Middle section of a hobby servo's case, 28 x 13.3 mm, from z 5.9 to 18.9 (z from the servo's base, x from mid-length, all axes on the centre line).

Below:
- Motor at x -6.75: 12 mm round, flats 10 apart, face at z 16.8, bush 4 x 0.6, pinion 2.9 across up to 18.8.
- Potentiometer at x 6.6: 9 mm across, face at 13.4, bush 3 x 0.85. The upper face of its lug is at 10.8, and its 1.4 mm lug screw is at radius 6.1, 139°.
- Board, top at 7.6.

Above:
- Pins: 1.2 mm at x -0.6, 1.0 mm at -7.0.
- First gear: 10.5 across, underside 17.95, hollow 3.4 wide up to 18.65.
- Second gear: hollow 5.5 wide up to 20.45.
- Output stem: 3.5 mm, on a washer from 14.3 to 14.6. Its fin, 2 thick, reaches 4.2 out and down to 16, and must stop at ±100° under 0.3 N m.
- Top cover: 25.8 x 11.1 inside; its pin sockets engage over the last 2.2 mm.

Four 1.4 mm screws pass at ±12.3, ±5. We need 200,000 a year.

Gears load from above and the motor from below, so a deck 1 mm thick divides the part, and the ABS moulding is cored from both ends.

The second pin is only 0.25 mm off the motor's axis. I stand it on the roof of a hollow boss over the pinion, cut back on one side so that the first gear drops into mesh. The pins are pressed 1.8 and 1.05 mm deep.

Four ribs reach 0.04 mm into the motor's flats, and its bush is a push fit, so it stays put while the case is open.

The deck steps down round the output to form the stop track. At 0.3 N m the fin presses with about 101 N on 4.0 mm², or 25 MPa. Ribs and a boss under the step seat the potentiometer, and small ledges sit over the board.

The lip for the cover is 3.2 mm high round the output. That is more than the 2.2 mm of socket travel, so the cover is guided before it meets the pins.

CAD program (FreeCAD, mm):

```python
"""Middle case."""

import math
import FreeCAD as App
import Part
from FreeCAD import Vector

LENGTH, WIDTH, CORNER_R = 28, 13.3, 1
LOWER_SEAM = 5.9
UPPER_SEAM = 18.9
DRAFT, SHUT_OFF_DRAFT = 0.55, 3
WALL = 1.1
RIB = 0.9
INSIDE_R = 0.3
ROOM_CORNER_R = 0.45
DECK_UNDER, DECK_TOP = 16.8, 17.8
LIP_WALL, LIP_H, LIP_PLAY = 1.15, 0.5, 0.04
GUIDE_H, GUIDE_DRAFT = 3.2, 1  # round the output the lip stands high, and guides the cover before the pins enter it
LIP_GAP, GEAR_WELL_W = 8, 10.8
LEAD_IN, BLIND_LEAD_IN, CHAMFER = 0.2, 0.3, 0.1
TIGHT, PIN_TIGHT, SEAT_PLAY = 0.02, 0.015, 0.02  # on the diameter: a push fit in plastic, that of the gear pins, and a seat that only locates
SCREW_X, SCREW_Y = 12.3, 5
POST_R, TOP_POST_R, SCREW_CLEAR_D, SCREW_PILOT_D = 1.85, 1.6, 1.6, 1.1
OUTPUT_X = 6.6
OUTPUT_CENTRES = 7.2
MOTOR_CENTRES, SECOND_CENTRES = 6.15, 6.4
MIDDLE_X = OUTPUT_X - OUTPUT_CENTRES
MOTOR_X, SECOND_X = MIDDLE_X - MOTOR_CENTRES, MIDDLE_X - SECOND_CENTRES
SWING = 100  # each way from the centre to the stops; pulses of 1 to 2 ms ask for 45, the widest for 90
STEM_PLAY = 0.08
GAP = 0.05
MIDDLE_PIN_D = 1.2
MIDDLE_PIN_Z = DECK_UNDER
MIDDLE_SEAT_TOP = 18.6
SECOND_PIN_D = 1
SECOND_PIN_Z = 19.35
PIN_BOSS_D = 3
TOWER_R, TOWER_ROOM_R, TOWER_CEILING, TOWER_TOP = 2.6, 1.7, 19, 20.4  # hollow boss over the pinion
TOWER_FOOT_R, TOWER_FOOT_H, GEAR_ROOM_R = 3.1, 0.6, 5.35
WASHER_Z = 14.3
STEM_D = 3.5
STOP_W = 2
TRACK_FLOOR = 15.8
STEP_X = 3.7
MOTOR_D = 12
MOTOR_FLATS = 10
MOTOR_BUSH_D = 4
MOTOR_BUSH_H = 0.6
MOTOR_PLAY = 0.03
MOTOR_POCKET_PLAY = 0.13
MOTOR_RIB_X = 2
CROSS_WALL = 1.25
MOTOR_GRIP = 0.04  # at the deck four drafted ribs stand so far into its flats
POT_Z = 13.4
POT_H = 3.2
POT_BUSH_D = 3
POT_SCREW_R, POT_SCREW_ANGLE, POT_BOSS_R = 6.1, 139, 1.55
POT_LUG_T = 0.6
BOARD_Z = 6.8
BOARD_T = 0.8
BOARD_PLAY = 0.2
LEDGE_L = 1.2
LEDGE_Y = 4.75
CORNERS = [(sx, sy) for sx in (-1, 1) for sy in (-1, 1)]
SCREWS = [(sx * SCREW_X, sy * SCREW_Y) for sx, sy in CORNERS]
POST_X = SCREW_X - POST_R
ROOM_X, ROOM_Y = LENGTH / 2 - WALL, WIDTH / 2 - WALL
POT_SCREW_AT = (OUTPUT_X + POT_SCREW_R * math.cos(math.radians(POT_SCREW_ANGLE)), POT_SCREW_R * math.sin(math.radians(POT_SCREW_ANGLE)))


def polar(radius, degrees):
    return radius * math.cos(math.radians(degrees)), radius * math.sin(math.radians(degrees))


def round_end(solid, z, radius):
    """Fillet the edges that lie at height z."""
    return solid.makeFillet(radius, [e for e in solid.Edges if abs(e.CenterOfMass.z - z) < 1e-5])


def outline(corners):
    """A closed wire of arcs (centre x, centre y, radius, from angle, to angle), joined by straight lines. Radius 0 is a sharp corner."""
    arcs = []
    for x, y, r, a0, a1 in corners:
        arcs.append([Vector(x, y, 0) + Vector(*polar(r, a), 0) for a in (a0, (a0 + a1) / 2, a1)])
    edges = []
    for i, (start, middle, end) in enumerate(arcs):
        if (end - start).Length > 1e-6:
            edges.append(Part.Arc(start, middle, end).toShape())
        following = arcs[(i + 1) % len(arcs)][0]
        if (following - end).Length > 1e-6:
            edges.append(Part.LineSegment(end, following).toShape())
    return Part.Wire(edges)


def prism(plan, z0, z1, angle=DRAFT, edge_r=0.0):
    """A plan raised from height z0 to z1, above or below. It narrows toward z1 by its draft, and may be rounded there.

    The plan is a function that gives the wire for the amount by which it shrinks.
    """
    shrink = abs(z1 - z0) * math.tan(math.radians(angle))
    root = plan(0).translated(Vector(0, 0, z0))
    end = plan(shrink).translated(Vector(0, 0, z1))
    solid = Part.makeLoft([root, end], True, True)
    return round_end(solid, z1, edge_r) if edge_r else solid


def round_boss(x, d, z0, z1, edge_r, angle=DRAFT):
    """A drafted boss on the centre line, d at its root z0, rounded at its free end z1."""
    height = abs(z1 - z0)
    boss = Part.makeCone(d / 2, d / 2 - height * math.tan(math.radians(angle)), height, Vector(x, 0, z0), Vector(0, 0, 1 if z1 > z0 else -1))
    return round_end(boss, z1, edge_r)


def footprint(shrink):
    """The outside of the case in plan."""
    x, y, r = LENGTH / 2 - CORNER_R, WIDTH / 2 - CORNER_R, CORNER_R - shrink
    return outline([(x, -y, r, -90, 0), (x, y, r, 0, 90), (-x, y, r, 90, 180), (-x, -y, r, 180, 270)])


def bore(x, y, z, d, depth, lead_in=LEAD_IN, up=False):
    """The cutter for a hole that goes down, or up, from its mouth, with a lead-in there."""
    mouth, axis = Vector(x, y, z), Vector(0, 0, 1 if up else -1)
    cone = Part.makeCone(d / 2 + lead_in, d / 2, lead_in, mouth, axis)
    return cone.fuse(Part.makeCylinder(d / 2, depth - lead_in, mouth + axis * lead_in, axis))


def room(shrink, post_r, inset=0.0, from_x=None):
    """The inside of the case in plan: a rectangle less the four screw posts."""
    reach = post_r + inset + shrink
    r = ROOM_CORNER_R - shrink
    # Centres of the corner arcs, which touch the outer sides and the post
    x, y = ROOM_X - inset - ROOM_CORNER_R, ROOM_Y - inset - ROOM_CORNER_R
    dx, dy = max(0, SCREW_X - x), max(0, SCREW_Y - y)
    along_x = math.sqrt((reach + r) ** 2 - dy ** 2)
    along_y = math.sqrt((reach + r) ** 2 - dx ** 2)
    side_angle = math.degrees(math.atan2(along_y, dx))
    end_angle = math.degrees(math.atan2(dy, along_x))
    upper = [
        (x, SCREW_Y - along_y, r, 0, side_angle),
        (SCREW_X, SCREW_Y, reach, side_angle + 180, end_angle + 180),
        (SCREW_X - along_x, y, r, end_angle, 90),
    ]
    right = [(cx, -cy, cr, -a1, -a0) for cx, cy, cr, a0, a1 in reversed(upper)] + upper
    if from_x is None:
        left = [(-cx, -cy, cr, a0 + 180, a1 + 180) for cx, cy, cr, a0, a1 in right]
    else:
        left = [(from_x + ROOM_CORNER_R, y, r, 90, 180), (from_x + ROOM_CORNER_R, -y, r, 180, 270)]
    return outline(right + left)


def patches(spans, z0, z1):
    """Drafted blocks on rectangles (x0, x1, y0, y1) in plan."""
    blocks = []
    for x0, x1, y0, y1 in spans:
        y0, y1 = min(y0, y1), max(y0, y1)

        def plan(s):
            return outline([(x0 + s, y0 + s, 0, 0, 0), (x1 - s, y0 + s, 0, 0, 0), (x1 - s, y1 - s, 0, 0, 0), (x0 + s, y1 - s, 0, 0, 0)])

        blocks.append(prism(plan, z0, z1))
    return blocks


def both_sides(x0, x1, y0, y1):
    return (x0, x1, y0, y1), (x0, x1, -y0, -y1)


def motor_pocket():
    height, r, flat = DECK_UNDER - LOWER_SEAM, MOTOR_D / 2 + MOTOR_POCKET_PLAY, MOTOR_FLATS / 2 + MOTOR_POCKET_PLAY
    can = Part.makeCone(r, r - height * math.tan(math.radians(DRAFT)), height, Vector(MOTOR_X, 0, LOWER_SEAM))
    return can.common(patches([(MOTOR_X - MOTOR_D, MOTOR_X + MOTOR_D, -flat, flat)], LOWER_SEAM, DECK_UNDER)[0])


def tower():
    """The boss over the motor's pinion, whose roof carries the second pin. It is cut back on one side, so that gear 1 drops straight into mesh."""
    height = TOWER_TOP - DECK_TOP
    boss = Part.makeCone(TOWER_R, TOWER_R - height * math.tan(math.radians(SHUT_OFF_DRAFT)), height, Vector(SECOND_X, 0, DECK_TOP))
    boss = boss.fuse(round_boss(SECOND_X, 2 * TOWER_FOOT_R, DECK_TOP, DECK_TOP + TOWER_FOOT_H, LEAD_IN)).removeSplitter()
    return boss.cut(round_boss(MIDDLE_X, 2 * GEAR_ROOM_R, TOWER_TOP, DECK_TOP - WALL, LEAD_IN))


def pinion_room():
    """The hollow of that boss; it is cored through the deck."""
    return round_boss(MOTOR_X, 2 * TOWER_ROOM_R, DECK_UNDER, TOWER_CEILING, CHAMFER, SHUT_OFF_DRAFT)


def stop_track():
    """Where the output gear's fin swings; its two straight ends are the stops."""
    dx, dy = polar(WIDTH, SWING)

    def sector(shrink):
        apex = OUTPUT_X - (STOP_W / 2 - shrink) / math.sin(math.radians(SWING))
        points = [(apex, 0), (apex + dx, -dy), (LENGTH, -dy), (LENGTH, dy), (apex + dx, dy)]
        return outline([(x, y, 0, 0, 0) for x, y in points])

    inside = prism(lambda s: room(s, TOP_POST_R, LIP_PLAY + LIP_WALL), DECK_TOP, TRACK_FLOOR)
    return inside.common(prism(sector, DECK_TOP, TRACK_FLOOR))


guide_top, wall_y, wall_x = UPPER_SEAM + GUIDE_H, ROOM_Y + WALL / 3, ROOM_X + WALL / 3
gap_from, gap_to = MIDDLE_X - LIP_GAP / 2, MIDDLE_X + LIP_GAP / 2
ledge_z, motor_r = BOARD_Z + BOARD_T + BOARD_PLAY, MOTOR_D / 2 + MOTOR_PLAY

case = prism(footprint, LOWER_SEAM, UPPER_SEAM)
case = case.cut(prism(lambda s: room(s, POST_R), LOWER_SEAM, DECK_UNDER, edge_r=INSIDE_R))

# Lip that locates the top cover: low at the motor's end, broken beside gear 1, high and rounded at the output. Gear well
low_lip = prism(lambda s: room(s, TOP_POST_R, LIP_PLAY), UPPER_SEAM, UPPER_SEAM + LIP_H, GUIDE_DRAFT)
low_lip = low_lip.cut(Part.makeBox(LENGTH - gap_from, 2 * WIDTH, GUIDE_H, Vector(gap_from, -WIDTH, UPPER_SEAM)))
case = case.fuse(low_lip)
case = case.fuse(prism(lambda s: room(s, TOP_POST_R, LIP_PLAY, gap_to), UPPER_SEAM, guide_top, GUIDE_DRAFT, BLIND_LEAD_IN)).removeSplitter()
case = case.cut(prism(lambda s: room(s, TOP_POST_R, LIP_PLAY + LIP_WALL), DECK_TOP, guide_top, -DRAFT))
case = case.cut(Part.makeBox(gap_to - gap_from, GEAR_WELL_W, UPPER_SEAM - DECK_TOP, Vector(gap_from, -GEAR_WELL_W / 2, DECK_TOP)))

# Hollow boss over the pinion, with the tight seat of the motor's bush below
case = case.fuse(tower()).removeSplitter()
case = case.cut(pinion_room())
case = case.cut(bore(MOTOR_X, 0, DECK_UNDER, MOTOR_BUSH_D - TIGHT, MOTOR_BUSH_H + GAP, up=True))

# Motor pocket: cut into two posts, closed by a cross wall that is also a ledge for the board, with ribs that grip the flats
case = case.cut(motor_pocket()).removeSplitter()
cross_wall = (MOTOR_X + motor_r, MOTOR_X + motor_r + CROSS_WALL, -wall_y, wall_y)
ledges = both_sides(POST_X - LEDGE_L, POST_X + WALL / 3, LEDGE_Y, wall_y)
can_ribs = [rib for x in (MOTOR_X - MOTOR_RIB_X, MOTOR_X + MOTOR_RIB_X) for rib in both_sides(x - RIB / 2, x + RIB / 2, MOTOR_FLATS / 2 - MOTOR_GRIP, wall_y)]
case = case.fuse(patches([cross_wall, *ledges, *can_ribs], DECK_UNDER, ledge_z)).removeSplitter()

# Step of the deck with the stop track, and the well for stem and thrust washer; its underside and four ribs seat the potentiometer
well_d = STEM_D + STEM_PLAY
case = case.fuse(patches([(STEP_X, wall_x, -wall_y, wall_y)], DECK_UNDER, TRACK_FLOOR - WALL)).removeSplitter()
case = case.fuse(round_boss(OUTPUT_X, well_d + 2 * WALL, DECK_UNDER, POT_Z, LEAD_IN)).removeSplitter()
pot_ribs = [(OUTPUT_X - WALL / 2, OUTPUT_X + WALL / 2, -wall_y, wall_y), (MIDDLE_X + WALL / 2, wall_x, -WALL / 2, WALL / 2)]
case = case.fuse(patches(pot_ribs, DECK_UNDER, POT_Z)).removeSplitter()
case = case.cut(stop_track())
case = case.cut(Part.makeCylinder(well_d / 2 + BLIND_LEAD_IN, DECK_TOP - TRACK_FLOOR, Vector(OUTPUT_X, 0, TRACK_FLOOR)))
case = case.cut(bore(OUTPUT_X, 0, TRACK_FLOOR, well_d, TRACK_FLOOR - WASHER_Z, BLIND_LEAD_IN))
case = case.cut(bore(OUTPUT_X, 0, POT_Z, POT_BUSH_D + SEAT_PLAY, WASHER_Z - POT_Z, up=True))

# Boss of the middle pin, which stands up into gear 1 and is its thrust face, and both pin seats
case = case.fuse(round_boss(MIDDLE_X, PIN_BOSS_D, DECK_TOP, MIDDLE_SEAT_TOP, LEAD_IN)).removeSplitter()
for x, d, mouth, floor in ((MIDDLE_X, MIDDLE_PIN_D, MIDDLE_SEAT_TOP, MIDDLE_PIN_Z), (SECOND_X, SECOND_PIN_D, TOWER_TOP, SECOND_PIN_Z)):
    case = case.cut(bore(x, 0, mouth, d - PIN_TIGHT, mouth - floor, CHAMFER))

# Boss for the potentiometer's screw, in the corner of side wall and cross wall; its root runs on into the step of the deck
lug_z, boss_x, boss_y = POT_Z - POT_H + POT_LUG_T, MIDDLE_X + WALL / 2, POT_SCREW_AT[1] - POT_BOSS_R


def screw_boss(shrink):
    return outline([
        (boss_x + shrink, boss_y + shrink, 0, 0, 0),
        (*POT_SCREW_AT, POT_BOSS_R - shrink, -90, 0),
        (POT_SCREW_AT[0] + POT_BOSS_R - shrink, wall_y - shrink, 0, 0, 0),
        (boss_x + shrink, wall_y - shrink, 0, 0, 0),
    ])


case = case.fuse(prism(screw_boss, DECK_UNDER, lug_z)).removeSplitter()
case = case.fuse(patches([(boss_x, STEP_X + WALL / 3, boss_y, wall_y)], DECK_UNDER, TRACK_FLOOR - WALL)).removeSplitter()
case = case.cut(bore(*POT_SCREW_AT, lug_z, SCREW_PILOT_D, DECK_UNDER - lug_z, CHAMFER, up=True))

# Clearance holes of the case screws, cored from both ends
half = (UPPER_SEAM - LOWER_SEAM) / 2
for x, y in SCREWS:
    for way in (1, -1):
        case = case.cut(Part.makeCone(SCREW_CLEAR_D / 2, SCREW_CLEAR_D / 2 + half * math.tan(math.radians(DRAFT)), half, Vector(x, y, LOWER_SEAM + half), Vector(0, 0, way)))

result = case.removeSplitter()
Part.show(result)
```
